Inside a recirculating chiller, two steel pipes from the pump must be connected to two ports in the rear panel. One design serves both lines.
- Pipe end: 12 mm outside, straight for its last 26 mm.
- Port tail: in line with the pipe, its tip 213 mm away. It is 22 mm long and 12 mm outside, with a 13 mm bead.
- Both ends stay fixed when the line is fitted. A technician takes it off whenever the pump is changed.
- Delivery line: up to 0.35 bar.
- Return line: up to 0.18 bar below the room's pressure if the flow is blocked, 0.16 bar from the pump and 0.02 bar from the height above the tank. It must not collapse.
- A foam sleeve with a 15 mm bore is stretched over it.
- Water or glycol, from -10 to 40 °C.
- 4,000 pieces a year, two for each chiller.

Both ends are fixed and in line, so the connection has to be bowed by hand to get it on and off. Silicone hose bends easily and stays soft at -10 °C. It is cut straight from stock tube, with no tool to pay for.

The cut length is 253 mm: the 213 mm gap and 20 mm over each end. That leaves 2 mm before the port's shoulder and room for a clip at both ends. The 11.5 mm bore stretches over the 12 mm pipes and grips behind the port's bead.

Suction decides the wall. With a stiffness of about 3 MPa, a long tube folds at roughly E/3 x (t/r)³. For a 2.25 mm wall that is 1 x (2.25 / 6.88)³ = 0.035 MPa, or 0.35 bar, about twice the worst pull. A 1.5 mm wall would fold at 0.12 bar. The outside comes to 16 mm, over which the foam sleeve stretches by 1 mm.

The model, in build123d:

```python
"""Pump hose."""

from build123d import *

DEPTH = 430
BACK = DEPTH - 10
TANK_Y = 121
PUMP_AT = (0, 8)
PUMP_Y = TANK_Y + PUMP_AT[1]
RISER_REACH = 56
HOSE = (16, 2.25)
HOSE_Y = (PUMP_Y + RISER_REACH - 20, BACK - 2)
UP = (Align.CENTER, Align.CENTER, Align.MIN)


def make_tube(length, d, wall):
    with BuildPart() as tube:
        Cylinder(d / 2, length, align=UP)
        Hole(d / 2 - wall)
    return tube.part


result = make_tube(HOSE_Y[1] - HOSE_Y[0], *HOSE)
```
